- Black trim round the right half of a robot's cargo opening. It hides the cover's cut edge and the gap to a sliding door.
- Datum: floor midway between the wheels, x forward, y left, z up.
- Cover: wall 3.3 mm. Its opening, at x -70, has half width 138.2, z 533.8 to 855.2, corner radii 69.2 above and 99.2 below, and widens 1 degree a side toward the tail.
- The trim is fitted from inside the cover.
- Door's outer face: radius 760 about an axis at x 545, z 500, crowned to radius 200 across. It slides down past the trim, so keep 2 mm off.
- A left half meets it at the centre, with a 0.8 mm seam.
- Hands and bags brush past. UL 94 V-0.
- Quantity: 2,000 a year.

This piece has to turn a raw cut edge into a finished one and still clear a moving door. Its section is an angle, moulded in black ABS V0.

A lip 1.8 mm thick reaches about 5 mm behind the cover all round and is bonded there. The visible face is 7 mm wide and lies 1 mm below the cover's surface, so a passing bag rides over the joint. It fills the opening with 0.2 mm to spare at the lip.

From the face a return 2.2 mm thick runs inward and is trimmed to the door's own curve, 2 mm off it. The gap thus stays the same at sill, sides and brow, though the surfaces curve differently. The trim carries no rubbing seal, so it adds no drag to the door; dust can pass.

The inside corner at the return has a 1 mm radius. Face and lip would run out to feather edges, so those are rounded 0.6 mm, which also lets the melt fill them. The half ends 0.4 mm short of the centre.

A face solid to the lip's back would be 4.2 mm thick, against 1.8 mm in the lip and 2.2 mm in the return, and would sink where it is seen. A groove 3 mm wide and 2 mm deep in its back, beside the return, brings it down to 2.2 mm and leaves a wall of 1.8 mm between face and lip. Along the sides the face meets the return at only about 45 degrees, so their root is still about 4 mm thick and may sink a little; look for it there on the first mouldings.

If the face's outer edge widened 1 degree toward the tail, as the cover's opening does, it would catch by about 0.05 mm in the mould half that pulls that way. It narrows about 1 degree toward the tail instead, which opens the gap to the cover from 0.2 mm at the lip to about 0.3 mm at the face. The groove's outer wall leans the same way, so that the other mould half draws out of it.

The part in CadQuery (millimetres):

```python
"""Right door frame."""

import math
import cadquery as cq

BODY_ROWS = [
    (186, -250, 250, 210, 2.8, 3.2, 0), (280, -251, 248, 208, 2.7, 3.2, 0), (370, -250, 241, 205, 2.6, 3.1, 0),
    (455, -245, 233, 201, 2.5, 3.1, 0), (535, -235, 224, 196, 2.45, 3.0, 0), (610, -221, 215, 189, 2.4, 3.0, 0.01),
    (680, -204, 209, 182, 2.45, 3.0, 0.03), (740, -188, 206, 176, 2.55, 3.0, 0.06), (790, -173, 202, 171, 2.7, 3.1, 0.1),
    (829, -160, 198, 167, 2.85, 3.2, 0.13), (856, -149, 193, 164, 3.0, 3.3, 0.15), (875, -141, 187, 161, 3.1, 3.4, 0.16),
    (889, -136, 180, 157, 3.2, 3.5, 0.16), (900, -131, 172, 151, 3.3, 3.6, 0.16), (908, -125, 163, 143, 3.4, 3.7, 0.16),
    (913, -117, 153, 134, 3.5, 3.8, 0.16), (916, -107, 141, 124, 3.6, 3.8, 0.16)]
DRAFT = 1.5
LEAN = math.tan(math.radians(DRAFT))
SHELL_WALL = 3.3
ROOT_R = 1
SEAM = 0.4
DOOR_AXIS, DOOR_R, DOOR_CROWN = (545, 500), 760, 200
DOOR_MID = 11.75
OPENING = (131, 541, 848, 62, 92)  # half width, sill, brow, corners above and below
FRAME_W = 7
FRAME_EDGE_R = 0.6  # where its face and its lip would run out to a feather edge
UP = cq.Vector(0, 0, 1)
AFT = (-1, 0, 0)


def outline(row):
    """The right half of a section, from nose to tail. It leans back from the centre line by the draft."""
    z, rear, front, half, n_rear, n_front, slope = row
    middle, points = (rear + front) / 2, []
    for k in range(17):
        c, s = math.cos(k * math.pi / 16), math.sin(k * math.pi / 16) if k < 16 else 0
        n = n_front if c > 0 else n_rear
        full = (abs(c) ** n + s ** n) ** (-1 / n)
        x = middle + c * full * (front - middle - LEAN * half * s * full)
        points.append(cq.Vector(x, -half * s * full, z + slope * x))
    return points


def skin(depth):
    """The solid that lies depth under the surface through the body's rows; its top sinks by that too."""
    net, wires = [outline(r) for r in BODY_ROWS], []
    for i, ring in enumerate(net):
        below, above, points, slope = net[max(i - 1, 0)], net[min(i + 1, len(net) - 1)], [], BODY_ROWS[i][6]
        for k, p in enumerate(ring):
            along = ring[k + 1] - ring[k - 1] if 0 < k < 16 else cq.Vector(0, -1 if k == 0 else 1, 0)
            if 0 < i < len(net) - 1:
                inward = along.cross((above[k] - p).normalized() + (p - below[k]).normalized())
            else:
                inward = cq.Vector(slope, 0, -1) if i else along.cross(UP)
            points.append(p + inward.normalized() * depth)
        ways = [cq.Vector(-LEAN, s, -LEAN * slope) * abs(points[k].y) for s, k in ((-1, 1), (1, 15))]
        half = cq.Edge.makeSpline(points, tangents=ways, parameters=list(range(17)), scale=False)
        wires.append(cq.Wire.assembleEdges([half, half.mirror("XZ")]))
    return cq.Workplane(obj=cq.Solid.makeLoft(wires))


def crossing(part, *bodies):
    """A part's edges where the faces of two bodies meet."""
    shells = [body.shells().val() for body in bodies]

    def on_all(edge):
        middle = cq.Vertex.makeVertex(*edge.positionAt(0.5).toTuple())
        return all(shell.distance(middle) < 0.01 for shell in shells)

    return part.edges().filter(on_all)


def opening_profile(grow):
    half, sill, brow, upper, lower = OPENING
    x, y0, y1 = half + grow, sill - grow, brow + grow
    return (
        cq.Sketch()
        .polygon([(-x, y0), (x, y0), (x, y1), (-x, y1), (-x, y0)])
        .vertices(">Y").fillet(upper + grow)
        .reset()
        .vertices("<Y").fillet(lower + grow)
        .reset()
    )


def opening(grow):
    """The door's opening, seen from behind."""
    length = 210
    far = opening_profile(grow + length * math.tan(math.radians(1)))
    return (
        cq.Workplane(cq.Plane((-70, 0, 0), (0, -1, 0), AFT))
        .placeSketch(opening_profile(grow), far.moved(cq.Location(cq.Vector(0, 0, length))))
        .loft()
    )


def narrowed(grow):
    """The right half of an opening that is as wide as opening(grow) at the lip, all round, but narrows toward the tail."""
    tip = cq.Vector(-8000, 0, (OPENING[1] + OPENING[2]) / 2)  # its walls run to a far tip: 1 degree at the sides
    body, seat = opening(grow), skin(SHELL_WALL + 0.1)
    edges = crossing(body.intersect(seat), body, seat).vals()
    line = [e.positionAt((k + 0.5) / 16) for e in edges for k in range(16)]
    line = sorted([p for p in line if p.y < 10], key=lambda p: math.atan2(p.z - tip.z, -p.y))  # from sill to brow
    wires = []
    for x in (-70, -280):
        ring = [tip + (p - tip) * ((x - tip.x) / (p.x - tip.x)) for p in line]
        wires.append(cq.Wire.assembleEdges([cq.Edge.makeSpline(ring), cq.Edge.makeLine(ring[-1], ring[0])]))
    return cq.Workplane(obj=cq.Solid.makeLoft(wires, True))


def vault(depth):
    """All that lies depth or more behind the door's curved face."""
    r, middle = DOOR_CROWN - depth, DOOR_R - DOOR_CROWN
    edge = middle + math.sqrt(r * r - 160 ** 2)
    return (
        cq.Workplane("XY")
        .moveTo(-edge, -160)
        .threePointArc((-middle - r, 0), (-edge, 160))
        .lineTo(-330, 160)
        .lineTo(-330, -160)
        .close()
        .revolve(45, (0, 0, 0), (0, 1, 0))
        .rotate((0, 0, 0), (0, 1, 0), DOOR_MID - 20)
        .translate((DOOR_AXIS[0], 0, DOOR_AXIS[1]))
    )


def make_right_door_frame():
    """The black edge of the opening: a lip behind the shell, and a return that reaches to 2 mm off the door."""
    right = cq.Workplane("XY").box(300, 200 - SEAM, 400, centered=False).translate((-300, -200, 500))
    face, back = skin(1), skin(5.2)
    hole, lip, collar = opening(0), opening(FRAME_W + 5), opening(2.2)
    floor = skin(3.2)  # of the groove behind the face, which is 2.2 thick there
    groove = narrowed(FRAME_W - 1.8).intersect(floor)  # it leaves a wall of 1.8 between face and lip
    frame = (
        lip.intersect(right).intersect(skin(SHELL_WALL + 0.1))
        .union(narrowed(FRAME_W).intersect(right).intersect(face))
        .cut(back.union(groove, clean=False).cut(collar))
        .cut(hole)
    )
    frame = crossing(frame, collar, floor).fillet(ROOT_R)
    frame = crossing(frame, hole, face).add(crossing(frame, lip, back)).fillet(FRAME_EDGE_R)
    return frame.cut(vault(-2))


result = make_right_door_frame()
```
